- A contact tip for the fixed side of a 63 A, 230 V changeover switch. A moving tip lands on it, carries the current and breaks it again.
- It sits in a 2.0 mm hole in a copper strip 1.5 mm thick.
- The moving tip is 3.2 mm across, 0.5 mm high and slightly domed. It may land 0.4 mm off centre.
- With the switch off, the strip's face is at least 4.0 mm from the face that carries the moving tip. At least 3.0 mm of air must remain between the tips.
- Behind the strip 0.8 mm is free.
- Closed force is 8.5 N: a 17 N spring shared by two tips. The spring can follow 1.2 mm of wear.
- Life is 3,000 changeovers, indoors. Short circuits reach 4.5 kA behind a 63 A breaker.
- Four go in each pole, so 400,000 a year.

The air gap sets the head's height: 4.0 mm less 3.0 mm of air and the 0.5 mm moving tip leaves 0.5 mm.

- **Material:** silver-nickel, cold-headed from wire. The wire is extruded and drawn from pressed and sintered powder, which makes it ductile enough for the tail to be upset. Silver keeps the contact resistance low, and nickel helps it resist wear and welding. Only the tip is silver; the strip stays copper.
- **Wear:** both heads together are 1.0 mm high. The spring follows 1.2 mm, so it still presses when they are nearly gone.
- **Head:** 3.6 mm across, 0.4 mm wider than its mate. Its face is domed by 0.1 mm, so the tips meet near the middle and not on a rim. At 0.4 mm off centre the touching point moves only about 0.2 mm.
- **Shank:** 1.9 mm, to enter the 2.0 mm hole. Riveting swells it against the copper.
- **Tail:** upset to 2.6 x 0.4 mm. It overlaps the hole by 0.3 mm all round and uses half the room behind the strip.

CAD program (build123d, mm):

```python
"""Fixed contact."""

from build123d import *

FIXED_TIP_D = 3.6
TIP_H = 0.5
TIP_DOME = 0.1
TIP_SHANK = 1.9
TIP_TAIL_D = 2.6
TIP_TAIL_H = 0.4
COPPER = 1.5
head_d = FIXED_TIP_D
grip = COPPER
tail_d = TIP_TAIL_D
tail_h = TIP_TAIL_H

# A domed contact rivet; its shank swells to fill the hole
rim = (head_d / 2, TIP_H - TIP_DOME)
with BuildPart() as rivet:
    with BuildSketch(Plane.XZ):
        with BuildLine():
            Polyline((0, TIP_H), (0, 0), (head_d / 2, 0), rim)
            TangentArc((0, TIP_H), rim, tangent=(1, 0))
        make_face()
    revolve()
    for d, z, length in ((TIP_SHANK, 0, grip), (tail_d, -grip, tail_h)):
        with BuildSketch(Plane.XY.offset(z)):
            Circle(d / 2)
        extrude(amount=-length)

result = rivet.part
```
